The swing jaw of a rock crusher hangs on two roller bearings inside one barrel, which is bored straight through. Something must keep each bearing's grease from running off into the middle of the barrel. It turns with the shaft at 275 rpm.

Positions in mm from the shaft's shoulder, toward the bearing:

- Shoulder: 212 diameter at 0, with a fillet of R10 down to a 180.06 journal.
- Bearing: its side face lies at 17. The inner ring is 236 outside and must be seated firmly from the shoulder. The outer ring spans 298 to 380, stays with the barrel and may drift 1.3 along the shaft.
- Barrel: bore 380.
- To change the bearing, a puller's plate is set behind this part, round the 212 body. The pull must reach the inner ring only.
- 120 a year, two in each crusher.

One ring can do three jobs here: dam the grease, seat the bearing and pass on the puller's force. It is turned all over from a blank of 19 mm S235 plate, which leaves 1 mm to face off each side of the 17 mm width.

The rim is 378 mm across, so a gap of only 1 mm is left in the 380 barrel for grease to pass. The rim is 14 mm thick and stands 3 mm back from the bearing, more than the outer ring's 1.3 mm drift. Only a 220 mm hub touches the bearing, and that lies wholly on the inner ring. A puller behind the rim therefore doesn't drag on the rollers.

The bore is 180.2 mm and slides over the journal. Its 10.5 mm chamfer clears the R10 fillet; without it the ring would ride on the fillet and never reach the shoulder.

The part in CadQuery (millimetres):

```python
"""Grease ring. Keeps the grease in the jaw bearing; a puller's plate behind it draws the bearing off by its inner ring"""

import cadquery as cq

JOURNAL_D = 180
SHOULDER_X = 120
SHAFT_FILLET = 10
JAW_BRG_D, JAW_BRG_W, JAW_BRG_X = 380, 126, 200  # ISO 15, 22336; clearance C3 allows for the shrink fit, the heat and the squeeze on the barrel from the wedge that clamps the jaw's wear plate
JAW_BRG_IN = JAW_BRG_X - JAW_BRG_W / 2
SPIGOT_PLAY = 0.1
JAW_SEAL_D = 220
SEAL_GAP = 1
FILLET_ROOM = SHAFT_FILLET + 0.5
RING_GAP = 3


def turn(*points):
    """Revolves a half section (radius, z) about z."""
    return cq.Workplane("XZ").polyline(points).close().revolve(360, (0, 0, 0), (0, 1, 0))


def bore_profile(d, length, lead_in):
    return [(d / 2 + lead_in, 0), (d / 2, lead_in), (d / 2, length)]


def grease_ring_profiles():
    """Outside and bore."""
    width, rim, hub = JAW_BRG_IN - SHOULDER_X, JAW_BRG_D / 2 - SEAL_GAP, JAW_SEAL_D / 2
    return [(rim, 0), (rim, width - RING_GAP), (hub, width - RING_GAP), (hub, width)], bore_profile(JOURNAL_D + 2 * SPIGOT_PLAY, width, FILLET_ROOM)


outside, bore = grease_ring_profiles()
result = turn(*outside, *reversed(bore))
```
